A machine's control desk stands free on the floor, on a base plate and one post. The post holds the desk at a reading slope and hides its cable.

Heights are from the top of the base plate:
- The post is welded to the base, and at its top to the flat back of the desk.
- That back crosses the post's axis at 992 and slopes down towards the operator by 40°. It has a 36 mm hole on the axis for wires.
- A cable of 9 diameter comes along the base and must get into the post near its foot, from front or rear.
- People lean on the desk: allow 300 N fore and aft at its height, which is more than it takes to tip it.
- Indoors, painted; 60 a year.

A hollow post solves support and cable way at once. I take square tube, 50 × 50 × 3 in S235. The desk's 36 mm hole opens inside its 44 mm bore, and flat walls are easy to weld and drill.

The top is sawn at 40°, so the desk's back lies on it all round and the slope needs no bracket. On the axis the post is 992 high.

Two holes of 22, in the front and rear walls and 30 above the base, let the cable in from either side with room for a bend. They are also the weakest place, as they take metal from the two walls that bending loads most. There 300 N × 0.96 m = 289 Nm acts on a section modulus of about 4.9 cm³, which is some 60 MPa. S235 bears that easily, so the wall can stay at 3.

The part in FreeCAD (millimetres):

```python
"""Console post."""

import math
import FreeCAD as App
import Part
from FreeCAD import Vector

RAIL = (50, 50, 3)
CONSOLE_BASE = (420, 460, 8)
DESK_Z = 1000
DESK_TILT = 40
Y = Vector(0, 1, 0)
Z = Vector(0, 0, 1)


def rounded(width, height, r):
    """Rectangle with round corners, centred on the origin."""
    x, y = width / 2 - r, height / 2 - r
    centres = [(x, y), (-x, y), (-x, -y), (x, -y)]
    arcs = [Part.makeCircle(r, Vector(cx, cy, 0), Z, 90 * i, 90 * i + 90)
            for i, (cx, cy) in enumerate(centres)]
    edges = []
    for i, arc in enumerate(arcs):
        edges.append(Part.makeLine(arcs[i - 1].Vertexes[-1].Point, arc.Vertexes[0].Point))
        edges.append(arc)
    return Part.Face(Part.Wire(edges))


def hollow(width, height, wall):
    """Section of a cold-formed tube, EN 10219."""
    outer = rounded(width, height, 2 * wall)
    return outer.cut(rounded(width - 2 * wall, height - 2 * wall, wall))


length = DESK_Z - CONSOLE_BASE[2]
post = hollow(*RAIL).extrude(Vector(0, 0, length + RAIL[0]))

# mitre under the desk
size = 4 * RAIL[0]
above = Part.makeBox(size, size, size, Vector(-size / 2, -size / 2, 0))
above.Placement = App.Placement(Vector(0, 0, length), App.Rotation(Vector(1, 0, 0), -DESK_TILT))
post = post.cut(above)

post = post.cut(Part.makeCylinder(22 / 2, 2 * RAIL[0], Vector(0, -RAIL[0], 30), Y))  # cables

result = post
Part.show(result)
```
